This part stays in a 2U server and receives a removable cage with two drives from above. 20,000 a year.

Distances run from the chassis's slotted wall, heights from its slots' lower edges, offsets from their midline.

- Chassis slots: two, 11 x 5 mm, 53 apart.
- Captive screw's sleeve: at 103.6, offset 2.2 away from the port side, seat on the chassis at height 1.8; 5.7 mm hole, countersunk to 6.9. Its 11.8 mm knob is reached from above.
- Studs, 2.6 mm holes, height 52.4: port side at 118.8; far side at 35.5 and 106.4. Chassis ears outside them are 82.4 apart.
- Latch pins, 4.3 mm holes, both sides: at 75.8, height 45.4; 174 N upward together.
- Cage: 74.8 wide, from 24.2 to 127.8, on springs that press at height 35.4. It is 79.1 over its guide pads, which sit at 123.8 on both sides and at 85.6 on the far side, and 77.7 over its drive screws' heads. Guide it to 0.25 mm.
- Lever hubs, radius 15, turn at 75.8, height 66.4.
- Cables leave on the port side, before 65.
- Keep 28 mm free beneath; air flows lengthwise.

The cage needs a plate to press on and two walls to hold the latch pins, all well above the chassis. I press it from 1 mm DX51D: coated coil earths the cage without a later finish.

The walls are 81.6 mm over their faces, 0.4 mm inside each ear. Their ends toward the slots turn in to 75.3 mm, which leaves the cage 0.25 mm a side. Farther along, its pads run between the walls' inner faces, 79.6 mm apart, with the same play. Arches that reach 15.7 mm below the pivot clear the hubs. The port-side wall and the plate are cut back for the cables, and a hem stiffens that edge.

Two 15.5 mm arms with lips and a bead each reach down to 10 mm tongues. The screw tab is bent from the window's metal, so it costs no extra blank, and the 65 x 46 mm opening lets a hand reach the knob. Round holes end the slits beside the tab. The end wall has three 20 x 14 mm vents. Beads and a raised rim, 1.4 mm at most, stiffen the plate and leave 31.2 mm beneath it.

The part in CadQuery (millimetres):

```python
"""Support bracket, drawn upside down.

x is the distance from the slotted wall less 77.8, z is 77.4 less the height,
and y is the offset, with the port side (near) toward -y.
"""

from math import asin, copysign, cos, pi, radians, sin, tan
import cadquery as cq

T = 1
BEND_R = 0.8
BEND = BEND_R + T  # what a square bend takes of each leg
DECK = 42
MID, TOP = DECK + T / 2, DECK + T
SIDES = (-1, 1)  # near and far
OUT = 60  # beyond every wall
BRACKET_HALF = 40.8  # the drive screws' heads pass 1 inside the walls
WALL_X, WALL_FOOT = (-51, 50), 15.5
END_X, END_HALF, END_FOOT = 53, 38.6, 22.5
VENT, VENT_R, VENT_PITCH, VENT_Z = (20, 14), 2, 24, 33  # in the end wall, up to the passage along a drive's board
NOTCH_X, NOTCH_Y, NOTCH_R = -10.5, -34.5, 2.5  # the near wall and plate stop here, for the cables
HEM_X, HEM_W, HEM_CORNER = (-48, -15), 4.5, 2.5
HEM_T = 1.7  # both layers, coined by 15% in the forming die, which takes no double thickness
FLARE_X, FLARE_H, FLARE_OUT = 33, 3, 1.5  # lead-in at the foot of both walls
GUIDE_Y, GUIDE_TOP, GUIDE_LEAD = 37.65, 35.5, 3  # the walls' ends turn in; those toward -x guide the cage sideways, with 0.25 of play
WALL_ENDS = [(-1, NOTCH_X, 27, GUIDE_Y), (1, WALL_X[0], WALL_FOOT, GUIDE_Y), *[(side, WALL_X[1], 20, END_HALF + 0.2) for side in SIDES]]  # side, x, foot, reach
ARCH, ARCH_R = [(-26, 4), (-17, 11.4), (-9, 15.7), (8, 15.7), (12.5, 12), (18.5, 4)], 8  # about the pivot
WINDOW_X, WINDOW_HALF, WINDOW_R = (-29.5, 35.5), 23, 3.5
RIM_X, RIM_HALF, RIM_R, RIM_H = (-36.8, 34), 30.2, 8, 1.4
BEAD_H, BEAD_W, BEAD_X, BEAD_TURN = 1.3, 4.8, -43.3, -49.3
CORNER_BEAD_H, CORNER_BEAD_W, CORNER_BEAD_X, CORNER_BEAD_Y = 1.3, 6.6, 42, 32.3
TOOL_HOLE_D, TOOL_HOLES = 3.2, [(-27, 35), (44, -20)]
ARM_Y, ARM_W, ARM_SLOPE, ARM_R = 26.5, 15.5, 57, 2
ARM_X, ARM_ROOT, ARM_KNEE, ARM_TOP = -54.5, 46, 56.5, 77.4  # on the upper face
ARM_WEB, ARM_SHOULDER, ARM_BEAD_END = ARM_W / 2 - BEND, -77.8, 71.5
LIP_H, LIP_FOOT, LIP_END, LIP_R = 3.4, 47, -75.5, 2.5
RELIEF_X, RELIEF_W = -50.5, 2.2  # slots under the lips, through which the die carries them
HOOK_W, HOOK_X, HOOK_END = 10, -79.7, -82.5
TAB_Y, TAB_W, TAB_R, TAB_TOP, TAB_END = 2.2, 16.5, 3.5, 75.6, 20.3
TAB_ROOT, TAB_HAUNCH, TAB_WAIST = 22, 44, 62
TAB_X, SLIT_END = WINDOW_X[1] + T / 2, WINDOW_X[1] + 2
SLIT_HOLE_D, SLIT_HOLES = 2.5, [(SLIT_END + 0.6, side * WINDOW_HALF) for side in SIDES]  # the slits beside the tab end round
TAB_LINE = [(SLIT_END, MID), (TAB_X, MID), (TAB_X, TAB_TOP - T / 2), (TAB_END, TAB_TOP - T / 2)]
TAB_BEAD_W, TAB_BEAD_H, TAB_BEAD_TOP = 8, 0.6, 72.5  # it runs out at the root, so that the die can leave
GUSSET_Y, GUSSET = 9.5, 2.6
PIVOT_X = -2
PIVOT_Z = 11
CAM_R = 21
CAM_PIN_TAIL = 4.2
STUD_TAIL = 2.5
STUD_X, STUD_Z = {-1: (41,), 1: (-42.3, 28.6)}, 25
HOLE_PLAY = 0.1
SCREW_X = 25.8
NOSE_D = 5.6
NOSE_FLARE = 0.6


def span(x, y, z):
    """The block between two values on each axis."""
    size = [abs(b - a) for a, b in (x, y, z)]
    return cq.Workplane(origin=(min(x), min(y), min(z))).box(*size, centered=False)


def wall(y):
    """A side wall's plane, with the product's x and z; it faces -y."""
    return cq.Plane.named("XZ", (0, y, 0))


def rounded(points, radius, shift=0):
    """The path through the points, moved to its left by shift: its ends and, for each corner, an arc's start, middle and end."""
    points = [cq.Vector(*p) for p in points]
    radii = radius if isinstance(radius, list) else [radius] * len(points)
    lefts = [cq.Vector(a.y - b.y, b.x - a.x).normalized() for a, b in zip(points, points[1:])]
    steps = [[points[0] + lefts[0] * shift]]
    for corner, before, after, r in zip(points[1:-1], lefts, lefts[1:], radii):
        middle = (before + after).normalized()
        r = copysign(r, before.cross(after).z)
        center = corner + middle * (r / middle.dot(before))
        steps.append([center + left * (shift - r) for left in (before, middle, after)])
    return steps + [[points[-1] + lefts[-1] * shift]]


def draw(plane, steps):
    """Lines and arcs through the steps of a rounded path."""
    sketch = cq.Workplane(plane).moveTo(steps[0][0].x, steps[0][0].y)
    for point, *arc in steps[1:]:
        sketch = sketch.lineTo(point.x, point.y)
        if arc:
            sketch = sketch.threePointArc(*arc)
    return sketch


def track(plane, *points, radius=0):
    """A path through the points, with round corners."""
    return draw(plane, rounded(points, radius)).wire().val()


def strip(plane, *points, radius=BEND_R):
    """Section of bent sheet whose middle line runs through the points."""
    there, back = (rounded(line, radius + T / 2, T / 2) for line in (points, points[::-1]))
    return draw(plane, there + back).close()


def channel(half, top, foot, radius):
    """The room under a channel that runs along x."""
    return span((-OUT, OUT), (-half, half), (foot, top)).edges("|X and >Z").fillet(radius)


def bead(path, width, high, depth, inset):
    """Round bead with a domed end, along a path that starts on the plate: its skin lies inset under the outer one, its base at depth."""
    radius = (width**2 / 4 + high**2) / (2 * high)
    center, skin = high - radius, radius - inset
    angle = asin((-depth - center) / skin)  # where the skin meets the base
    half, middle = skin * cos(angle), (angle + pi / 2) / 2
    start, end = (
        cq.Plane(path.positionAt(s), path.tangentAt(s).cross(cq.Vector(0, 0, -1)), path.tangentAt(s))
        for s in (0, 1)
    )
    form = (
        cq.Workplane(start)
        .moveTo(-half, -depth)
        .threePointArc((0, high - inset), (half, -depth))
        .close()
        .sweep(path)
    )
    dome = (
        cq.Workplane(end)
        .moveTo(0, -depth)
        .lineTo(half, -depth)
        .threePointArc((skin * cos(middle), center + skin * sin(middle)), (0, high - inset))
        .close()
        .revolve(180, (0, 0, 0), (0, -1, 0))
    )
    return form.union(dome)


def plate_beads(inset):
    """The beads and the window's rim on the bracket's plate, up to their outer (0) or inner (T) skin."""
    plate, run_out = cq.Plane.named("XY", (0, 0, TOP)), BRACKET_HALF + 2
    beads = bead(track(plate, (BEAD_X, run_out), (BEAD_X, -ARM_Y), (BEAD_TURN, -ARM_Y), radius=4), BEAD_W, BEAD_H, BEND, inset)
    for side in SIDES:
        path = track(plate, (CORNER_BEAD_X, side * run_out), (CORNER_BEAD_X, side * CORNER_BEAD_Y))
        beads = beads.union(bead(path, CORNER_BEAD_W, CORNER_BEAD_H, BEND, inset))
    rim = (
        cq.Workplane(origin=(sum(RIM_X) / 2, 0, TOP - inset))
        .placeSketch(cq.Sketch().rect(RIM_X[1] - RIM_X[0], 2 * RIM_HALF).vertices().fillet(RIM_R))
        .extrude(RIM_H, taper=50)
    )
    return beads.union(rim).intersect(channel(BRACKET_HALF - inset, TOP + RIM_H + 0.1 - inset, 0, BEND - inset))


def on_slope(z):
    """The point (x, z) at that height on the slope of an arm's upper face."""
    return ARM_X - (z - ARM_KNEE) / tan(radians(ARM_SLOPE)), z


def arm_bead(y, inset):
    """The bead that runs from the plate up an arm."""
    path = track(wall(y), (BEAD_X if y > 0 else BEAD_TURN, TOP), (ARM_X, TOP), on_slope(ARM_KNEE), on_slope(ARM_BEAD_END), radius=[ARM_R, ARM_R + T])
    return bead(path, BEAD_W, BEAD_H, inset + 0.3, inset)


def arm(y):
    """A hooked arm, with a lip along each edge."""
    edge, z = (ARM_W - T) / 2, ARM_TOP - T / 2
    hook = strip(wall(y), (ARM_SHOULDER, z), (HOOK_X, z), (HOOK_X - 5, z - 5), radius=ARM_R).extrude(HOOK_W / 2, both=True)
    hook = hook.intersect(
        span((HOOK_END, HOOK_END + 20), (y - HOOK_W / 2, y + HOOK_W / 2), (0, ARM_TOP)).edges("|Z").fillet(1.5)
    )
    section = strip(cq.Plane.named("XY", (ARM_X, y, LIP_FOOT)), (LIP_H, -edge), (-T / 2, -edge), (-T / 2, edge), (LIP_H, edge))
    path = track(wall(y), (ARM_X, LIP_FOOT), on_slope(ARM_KNEE), on_slope(ARM_TOP), (LIP_END, ARM_TOP), radius=ARM_R + T)
    return (
        section.sweep(path)
        .edges("|Y")
        .filter(lambda e: abs(e.Length() - T) < 0.01)
        .edges("<Z or <X")
        .fillet(LIP_R)
        .union(span((ARM_X - T, ARM_X), (y - ARM_WEB, y + ARM_WEB), (ARM_ROOT, LIP_FOOT)))
        .union(span((ARM_SHOULDER, LIP_END), (y - ARM_WEB, y + ARM_WEB), (ARM_TOP - T, ARM_TOP)))
        .union(hook)
    )


def lip_reliefs():
    """The round-ended slots under the arms' lips."""
    return (
        cq.Workplane()
        .pushPoints([(RELIEF_X - OUT / 2, side * ARM_Y + edge * (ARM_WEB + RELIEF_W / 2)) for side in SIDES for edge in SIDES])
        .rect(OUT, RELIEF_W)
        .extrude(OUT)
        .edges("|Z")
        .fillet(RELIEF_W / 2 - 0.01)
    )


def tab_ribs(inset):
    """The flat bead in the screw tab's upright and the two gussets at its root."""
    x, z = WINDOW_X[1] + T - inset, TOP - inset
    form = (
        cq.Workplane("YZ", origin=(x, TAB_Y, TAB_BEAD_TOP - 20))
        .placeSketch(cq.Sketch().rect(TAB_BEAD_W, 40).vertices().fillet(3))
        .extrude(TAB_BEAD_H, taper=65)
        .intersect(span((0, OUT), (-OUT, OUT), (z, 2 * OUT)))
    )
    for y in (-GUSSET_Y, GUSSET_Y):
        gusset = (
            cq.Workplane("YZ", origin=(x, y, z))
            .polyline([(0, 0), (GUSSET, 0), (0, GUSSET)])
            .close()
            .revolve(180, (0, 0, 0), (0, -1, 0))
        )
        form = form.union(gusset)
    return form


def tab_outline():
    """The screw tab as it is seen along x."""
    half = [(TAB_ROOT, 0), (TAB_ROOT, TAB_HAUNCH)]
    neck = [(TAB_Y + TAB_W / 2, TAB_WAIST), (TAB_Y + TAB_W / 2, TAB_TOP), (TAB_Y - TAB_W / 2, TAB_TOP), (TAB_Y - TAB_W / 2, TAB_WAIST)]
    return cq.Workplane("YZ").polyline([*half, *neck, *[(-y, z) for y, z in half[::-1]]]).close().extrude(END_X)


def tab():
    """The screw tab, bent up from the metal of the window."""
    return (
        strip(wall(0), *TAB_LINE)
        .extrude(TAB_ROOT, both=True)
        .intersect(tab_outline())
        .edges("|Z and <X")
        .fillet(TAB_R)
    )


def wall_end(side, x, foot, reach):
    """The turned-in end of a wall, with a lead-in at its foot."""
    y, lip = side * (BRACKET_HALF - T / 2), x + (BEND - T / 2) * x / abs(x)
    end = strip(cq.Plane.named("XY", (0, 0, foot)), (x - x / abs(x), y), (lip, y), (lip, side * reach)).extrude(GUIDE_TOP - foot)
    lead = (
        cq.Workplane("YZ", origin=(lip, 0, 0))
        .polyline([(side * reach, foot), (side * (BRACKET_HALF - BEND), foot), (side * reach, foot + GUIDE_LEAD)])
        .close()
        .extrude(T / 2, both=True)
    )
    return end.cut(lead)


def bracket_holes(side):
    """Holes (x, z, diameter) of the cam pin and the studs in the bracket's near (-1) or far (1) wall."""
    return [(PIVOT_X, PIVOT_Z + CAM_R, CAM_PIN_TAIL + HOLE_PLAY), *[(x, STUD_Z, STUD_TAIL + HOLE_PLAY) for x in STUD_X[side]]]


def formed_bracket():
    """The bracket as it leaves the forming die, before its walls and tab are pierced."""
    inner = BRACKET_HALF - T
    # plate and side walls, with the beads running out over the bends
    bracket = (
        channel(BRACKET_HALF, TOP, WALL_FOOT, BEND)
        .union(plate_beads(0))
        .cut(channel(inner, DECK, 0, BEND_R))
        .intersect(span(WALL_X, (-OUT, OUT), (0, OUT)))
        .cut(plate_beads(T))
    )
    for side in SIDES:
        y = side * (inner + T / 2)
        flare = strip(cq.Plane.named("YZ", (FLARE_X, 0, 0)), (y, WALL_FOOT + 1), (y, WALL_FOOT - 0.3), (y + side * FLARE_OUT, WALL_FOOT - FLARE_H))
        bracket = bracket.union(flare.extrude(WALL_X[1] - FLARE_X))
    arch = draw(cq.Plane.named("XZ", (PIVOT_X, 0, PIVOT_Z)), rounded(ARCH, ARCH_R)).close()
    bracket = bracket.cut(arch.extrude(OUT, both=True))
    # cable notch with its hemmed edge
    notch = span((NOTCH_X - OUT, NOTCH_X), (NOTCH_Y - OUT, NOTCH_Y), (0, OUT)).edges("|Z").fillet(NOTCH_R)
    hem = (
        span(HEM_X, (NOTCH_Y - T, NOTCH_Y - T + HEM_W), (DECK, DECK + HEM_T))
        .edges("|Z and >Y")
        .fillet(HEM_CORNER)
        .edges("|X and <Y")
        .fillet(HEM_T / 2 - 0.05)
    )
    bracket = bracket.cut(notch).union(hem)
    # end wall, and the side walls' ends
    for end in WALL_ENDS:
        bracket = bracket.union(wall_end(*end))
    end_wall = strip(wall(0), (WALL_X[1] - 1, MID), (END_X - T / 2, MID), (END_X - T / 2, END_FOOT))
    bracket = bracket.union(end_wall.extrude(END_HALF, both=True))
    # window and screw tab
    window = (
        span((WINDOW_X[0], SLIT_END), (-WINDOW_HALF, WINDOW_HALF), (DECK, DECK + 3))
        .edges("|Z and <X")
        .fillet(WINDOW_R)
    )
    tool_holes = cq.Workplane(origin=(0, 0, DECK)).pushPoints(TOOL_HOLES).circle(TOOL_HOLE_D / 2).extrude(3)
    bracket = bracket.cut(window).cut(tool_holes).union(tab()).union(tab_ribs(0)).cut(tab_ribs(T))
    # arms on their common root
    root = strip(wall(0), (WALL_X[0] + 1, MID), (ARM_X - T / 2, MID), (ARM_X - T / 2, ARM_ROOT), radius=ARM_R)
    bracket = bracket.union(root.extrude(-NOTCH_Y, both=True)).cut(lip_reliefs())
    for y in (-ARM_Y, ARM_Y):
        bracket = bracket.union(arm(y)).union(arm_bead(y, 0)).cut(arm_bead(y, T))
    return bracket.cut(plate_beads(T))


bracket = formed_bracket()
for side in SIDES:
    for x, z, d in bracket_holes(side):
        bracket = bracket.cut(cq.Workplane(wall(side * BRACKET_HALF)).moveTo(x, z).circle(d / 2).extrude(2, both=True))

vents = (
    cq.Workplane("YZ", origin=(END_X, 0, VENT_Z))
    .rarray(VENT_PITCH, 1, 3, 1)
    .rect(*VENT)
    .extrude(-T)
    .edges("|X")
    .fillet(VENT_R)
)
slit_holes = cq.Workplane(origin=(0, 0, TOP)).pushPoints(SLIT_HOLES).circle(SLIT_HOLE_D / 2).extrude(-T)

result = (
    bracket.cut(vents)
    .cut(slit_holes)
    .copyWorkplane(cq.Workplane(origin=(SCREW_X, TAB_Y, TAB_TOP)))
    .cskHole(NOSE_D + HOLE_PLAY, NOSE_D + HOLE_PLAY + 2 * NOSE_FLARE, 90, depth=T)
)
```
